A forklift's large front cover is held near its top by two screws, and by two magnets while those are out; this part gives both something to hold on to. Taking y rearward and z from the floor, the M5 screws come from the front at x = ±106, z = 761, and the magnets, 20 mm across, lie round them with their faces at y = 8; the only support is the front of a steel pedestal, 124 mm wide, at y = 55 from z = 870 upward, with M4 threads at x = ±35, z = 890. It works indoors, 200 are needed a year, and a person may push or pull the cover there with 200 N.

Support and cover lie 47 mm apart in depth and 129 mm in height, so the part is a bracket with two bends, folded from one sheet. The magnets settle the material: it must be steel, and S235 folds easily. It is laser-cut, folded, tapped and powder-coated.

The lower leg stands with its front at y = 8 and is 244 mm wide, so both magnets land on flat metal. Above, it tapers to 100 mm to fit the pedestal. The step between the legs passes below the pedestal's lower edge.

With 200 N at the cover's screws, the line of the upper holes sees 200 x 0.129 = 26 N m. On 91 mm of net width and 5 mm of thickness that is 68 MPa. The same 5 mm gives the M5 screws a full thread without nuts, which could not be reached once the cover is on.

CAD program (OpenSCAD, mm):

```openscad
// Cover hanger.

$fn = 96;
eps = 0.01;

PED_Y0 = 55;
PED_Z0 = 870;
FRONT_T = 3;
RECESS_Y = -1;
LOCK_HOLES = [for (x = [-106, 106]) [x, 761]];
HANGER_T = 5;
HANGER_HOLES = [for (x = [-35, 35]) [x, 890]];
MAGNET_H = 6;
CLEAR_4 = 4.5;

HANGER_Y = RECESS_Y + FRONT_T + MAGNET_H;

t = HANGER_T;
x = LOCK_HOLES[1][0];
z = LOCK_HOLES[1][1];
step = PED_Z0 - 20;

// Points of an arc around c, from angle a to angle b.
function arc(c, r, a, b, n = $fn / 4) =
    [for (i = [0:n]) let (w = a + (b - a) * i / n) c + r * [cos(w), sin(w)]];

// The corners of a right half, followed by those of the left.
function mirrored(corners) =
    concat(corners, [for (i = [len(corners) - 1:-1:0]) [-corners[i][0], corners[i][1]]]);

// The section of the sheet in y and z, with inner radius t at both bends.
module face() {
    low = [HANGER_Y + 2 * t, step - 2 * t];
    high = [PED_Y0 - 2 * t, step + t];
    bottom = z - 16 - eps;
    top = HANGER_HOLES[0][1] + 14;
    polygon(concat(
        [[HANGER_Y + t, bottom]],
        arc(low, t, 180, 90),
        arc(high, 2 * t, -90, 0),
        [[PED_Y0, top], [PED_Y0 - t, top]],
        arc(high, t, 0, -90),
        arc(low, 2 * t, 90, 180),
        [[HANGER_Y, bottom]]
    ));
}

// The front view in x and z; its upper end lies above the sheet.
module outline() {
    offset(r = 10) offset(delta = -10)
        polygon(mirrored([
            [x + 16, z - 16],
            [x + 16, z + 16],
            [50, step - 25],
            [50, PED_Z0 + 60]
        ]));
}

// Holes of that depth, from y towards the rear.
module drill(places, y, d, depth) {
    for (p = places)
        translate([p[0], y + depth + eps, p[1]])
            rotate([90, 0, 0])
                cylinder(d = d, h = depth + 2 * eps);
}

difference() {
    intersection() {
        rotate([90, 0, 90])
            linear_extrude(2 * (x + 16) + 2, center = true)
                face();
        translate([0, PED_Y0 + 1, 0])
            rotate([90, 0, 0])
                linear_extrude(PED_Y0 + 10)
                    outline();
    }
    drill(HANGER_HOLES, PED_Y0 - t, CLEAR_4, t);
    drill(LOCK_HOLES, HANGER_Y, 5, t);
}
```
